A small bottle of glycol and water, with a temperature probe inside, lies level in a refrigerator chamber and needs a holder at its base, so that staff can take it off by hand and open it upright. The bottle is 20 mm in diameter at its flat base and widens by 1 mm over 50 mm; the holder sits against an upright bracket of 2 mm sheet with a 4.5 mm hole, 20 mm from the chamber's side wall, and is drawn up by a thumb nut behind it on an M4 bolt, whose hexagon head is 7 mm across flats and 2.8 mm high and must neither turn nor fall out. It carries well under 1 N at 2 to 10 °C, is wiped with detergent or 70% ethanol, and 3,000 are needed a year.

The load is tiny, so the shape follows from the bolt and the bottle, and one ABS moulding can hold both.

The bolt's head sits in a hexagonal pocket, 7.1 mm across flats, which keeps it from turning while the thumb nut is undone. The head's top is 5.8 mm above the sole. The bottle's base rests on a ledge at 6 mm and is glued in, so it shuts the bolt in with 0.2 mm to spare.

A socket 6 mm deep holds the bottle, with about 0.1 mm all round for adhesive. Its wall thickens towards the sole, where the overhanging bottle bends it most.

The sole is 37 mm across, to steady the bottle against the bracket, and clears the chamber's wall by 20 - 18.5 = 1.5 mm. An open ring between the bolt's boss and the outer wall keeps the floor there to 3 mm. The foot of the outer wall has an outer radius of 12.5 mm, which makes it 12.5 - 8.9 = 3.6 mm thick, close to the floor; at 14 mm it would be 5.1 mm thick, and would sink as it cools. The part is parted at its sole and needs no slides.

The part in CadQuery (millimetres):

```python
"""Bottle foot. A bolt is captive in its floor: a thumb nut frees the bottle, to be opened upright.
Drawn standing on its sole, at z = 0; in use the sole is upright, against the bracket, and z is level."""

import math

import cadquery as cq

M4_CLEAR = 4.5
VIAL_D = 20


def turned(points):
    """Revolves a closed (radius, z) outline."""
    return cq.Workplane("XZ").polyline(points).close().revolve(360, (0, 0, 0), (0, 1, 0))


r = VIAL_D / 2 + 0.1
part = turned([(M4_CLEAR / 2, 0), (18.5, 0), (18.3, 2), (12.5, 3), (r + 1.8, 12), (r + 0.06, 12),
               (r, 6), (r - 1, 6), (r - 1.2, 3), (5.7, 3), (5.5, 5.5), (M4_CLEAR / 2, 5.5)])
part = part.cut(
    cq.Workplane("XY", origin=(0, 0, 3))
    .polygon(6, 2 * 3.55 / math.cos(math.pi / 6))
    .extrude(3)
)

result = part
```
